- Four of these carry the upper deck of a restaurant robot over its base plate.
- Datum: the base plate's top face. The deck's underside is 214 mm above it.
- Base plate: 4 mm thick, 8.5 mm hole. Deck: 6 mm thick, 8.5 mm hole. Both are open to an M8 screw from outside.
- A battery drawer passes 30 mm from the pillar's axis.
- Worst case, from a guest's shove of 200 N at the robot's waist: 410 N of pull or push along the pillar, and 50 N sideways at the deck.
- Dry indoor air.
- 600 a year.

The ends decide this part more than its middle. M8 screws come from both sides, so each end needs a thread and a flat face round it. Bright bar of 16 mm leaves 4 mm of metal round the thread and seats squarely on the plates.

Bending is modest. Even if only the foot were held, 50 N at 214 mm makes 10.7 N m. At the threaded end that is 28 MPa. The 410 N along the axis adds about 3 MPa.

Each thread is 20 mm deep, so a 16 mm screw never bottoms. The length is 214 mm, and all four must match for the deck to lie flat.

Free-cutting steel suits a part that is only cut off, chamfered by 0.5 mm and tapped. Zinc plating protects it. The drawer keeps 22 mm from its side.

CAD program (CadQuery, mm):

```python
"""Pillar."""

import cadquery as cq

BASE_Z = 102
BASE_T = 4
BASE_TOP = BASE_Z + BASE_T
PILLAR_D = 16
DECK_Z = 320
TAP_DEPTH = {6: 16, 8: 20}
d = PILLAR_D
length = DECK_Z - BASE_TOP
thread = 8

core = {6: 5, 8: 6.8}[thread]
bar = (
    cq.Workplane("XY")
    .circle(d / 2)
    .extrude(length)
    .edges("%CIRCLE")
    .chamfer(0.5)
)
for end in (">Z", "<Z"):
    bar = (
        bar.faces(end)
        .workplane()
        .cboreHole(core, thread, TAP_DEPTH[thread], TAP_DEPTH[thread] + 4)
    )

result = bar
```
